A satellite receiver with a built-in compass needs a level seat near the top of an aluminium cage, with a free view of the sky. The only thing to mount on there is a 30 mm cross tube, with 226 mm free between the two roof arches that it joins. The receiver is a disc of 56 mm, 11 mm high, with two M3 threads in its base, 24 mm apart and either side of its centre. Its screws have to be reached from below once the cage is welded, so keep them clear of the tube.

People will lean on this spot while climbing out: allow 300 N from a hand at the free edge. Nothing magnetic, please. Outdoor use, 40 a year.

A flat plate welded on top of the tube is enough. It is 6061-T6, laser-cut, 104 mm square with rounded corners, and not magnetic.

It sits off-centre, with its middle 32 mm ahead of the tube's axis. The two 3.4 mm holes lie another 12 mm forward, 44 mm from that axis, so a driver passes the tube easily. The receiver's rear edge then ends just ahead of the tube.

A leaning hand sets the thickness. The free edge is 84 mm from the line where plate and tube touch: 300 N × 84 mm = 25 N m. At 4 mm that gives 91 MPa, under the roughly 105 MPa that this alloy keeps beside a weld. A 2.5 mm plate would see 233 MPa and fold.

The model, in OpenSCAD:

```openscad
// Antenna plate.

$fn = 96;

clearance_3 = 3.4;
end_plate_corner = 8;
plate = 4;  // whatever a hand or foot may lean on
antenna_plate = 104;
unit_screw = 12;  // small units take two M3 screws this far from their middle

eps = 0.01;

module rounded_square(size, r) {
    offset(r = r)
        square(size - 2 * r, center = true);
}

difference() {
    linear_extrude(height = plate)
        rounded_square(antenna_plate, end_plate_corner / 2);

    for (x = [-unit_screw, unit_screw])
        translate([x, -unit_screw, -eps])
            cylinder(d = clearance_3, h = plate + 2 * eps);
}
```
